On a camera gimbal's last motor, this part carries the cradle with the camera, 1.9 kg whose middle stands 110 mm to the side, through landings of 10 g. It is screwed to a 56 mm flange with four M3 threads on a 32 mm square and an 8 mm bore, out of which a harness comes and turns aside; the cradle grips it with a channel 18.1 mm wide and 6.7 mm deep closed by a flat plate, normally from 41.5 to 63.5 mm below the motor's axis, and must slide for balance without ever falling off the end. A 4 mm transport lock has to reach the motor's housing at 31.5 mm radius, towards the camera's back, 15° off the square to the cradle's direction and on its side, other parts leave 130 mm of room around the axis, and 200 are needed a year.

The cradle wants a straight bar, the flange a disc, and one milled piece of 7075 gives both without a joint. The bar is 18 x 7 mm, so it stands 0.3 mm proud of the cradle's channel and can be gripped.

The camera bends it about its thin side: 1.9 x 9.81 x 0.11 = 2.05 N m at rest. Over 18 x 7²/6 = 147 mm³ that is 14 MPa, and 140 MPa at 10 g, well inside what 7075 bears.

The bar reaches 110 mm below the axis, which leaves the cradle some 38 mm of slide downward. An M4 thread 5 mm from the end takes a screw whose head stops a loosened cradle.

Beside the bar the disc needs only 4 mm, enough for sunk M3 heads. A small lobe reaches out past the flange and holds the thread for the transport lock. The 8 mm hole opens to 10 mm at its mouth, so the harness doesn't turn over a sharp edge.

The model, in CadQuery:

```python
"""Tilt arm."""

from math import acos, asin, cos, degrees, radians, sin
import cadquery as cq

CLEAR = {1.6: 1.8, 2: 2.4, 2.5: 2.9, 3: 3.4, 4: 4.5, 6.35: 6.6}  # clearance holes
SUNK = 2.24  # a countersunk head over its screw, ISO 10642


def corners(x, y, at=(0, 0)):
    return [(at[0] + sx * x, at[1] + sy * y) for sy in (-1, 1) for sx in (-1, 1)]


def polar(r, angle):
    return (r * cos(radians(angle)), r * sin(radians(angle)))


JOINT_D = 56
SHAFT_BORE = 8
FLANGE_SCREWS = corners(16, 16)
LOCK_R = 31.5
BAR_W, BAR_T, BAR_L, BAR_DISC_T, BAR_MOUTH_D, LOCK_ANGLE = 18, 7, 110, 4, 10, -15
BAR_STOP = (0, 5 - BAR_L)  # a screw's head here keeps a loosened cradle on the bar
LUG_W = 9
BLEND = 5.5  # fillets from the disc to the lug and the bar

LOCK_AT = polar(LOCK_R, LOCK_ANGLE)


def on_lug(along, across):
    x, y = polar(along, LOCK_ANGLE)
    dx, dy = polar(across, LOCK_ANGLE + 90)
    return (x + dx, y + dy)


def make_tilt_arm():
    """The cradle slides on its bar. The motor's axis is z, its flange ends at z = 0, -y is down and +x points to the camera's back."""
    bar = (
        cq.Workplane("XY", origin=(0, (BAR_W / 2 - BAR_L) / 2, 0))
        .box(BAR_W, BAR_L + BAR_W / 2, BAR_T, centered=(True, True, False))
        .edges("|Z")
        .fillet(4)
    )

    # where the fillets meet the disc, the lug and the bar
    r = JOINT_D / 2
    blend_r = r + BLEND
    lug_spread = degrees(asin((LUG_W / 2 + BLEND) / blend_r))
    lug_start = blend_r * cos(radians(lug_spread))
    lug_end = LOCK_R + 0.5
    bar_angle = degrees(acos((BAR_W / 2 + BLEND) / blend_r))
    bar_y = -blend_r * sin(radians(bar_angle))

    disc = (
        cq.Workplane("XY")
        .moveTo(BAR_W / 2, bar_y - 10)
        .lineTo(BAR_W / 2, bar_y)
        .tangentArcPoint(polar(r, -bar_angle), relative=False)
        .tangentArcPoint(polar(r, LOCK_ANGLE - lug_spread), relative=False)
        .tangentArcPoint(on_lug(lug_start, -LUG_W / 2), relative=False)
        .lineTo(*on_lug(lug_end, -LUG_W / 2))
        .tangentArcPoint(on_lug(lug_end, LUG_W / 2), relative=False)
        .lineTo(*on_lug(lug_start, LUG_W / 2))
        .tangentArcPoint(polar(r, LOCK_ANGLE + lug_spread), relative=False)
        .tangentArcPoint(polar(r, 180 + bar_angle), relative=False)
        .tangentArcPoint((-BAR_W / 2, bar_y), relative=False)
        .lineTo(-BAR_W / 2, bar_y - 10)
        .close()
        .extrude(BAR_DISC_T)
    )

    return (
        bar.union(disc)
        .faces(">Z")
        .workplane(origin=(0, 0, 0))
        .pushPoints([LOCK_AT, BAR_STOP])
        .hole(4)
        .faces(">Z")
        .workplane(origin=(0, 0, 0))
        .pushPoints([(0, 0)])  # the harness turns in this mouth
        .cskHole(SHAFT_BORE, BAR_MOUTH_D, 90)
        .faces(">Z")
        .workplane(offset=BAR_DISC_T - BAR_T, origin=(0, 0, 0))
        .pushPoints(FLANGE_SCREWS)
        .cskHole(CLEAR[3], 3 * SUNK, 90)
    )


result = make_tilt_arm()
```
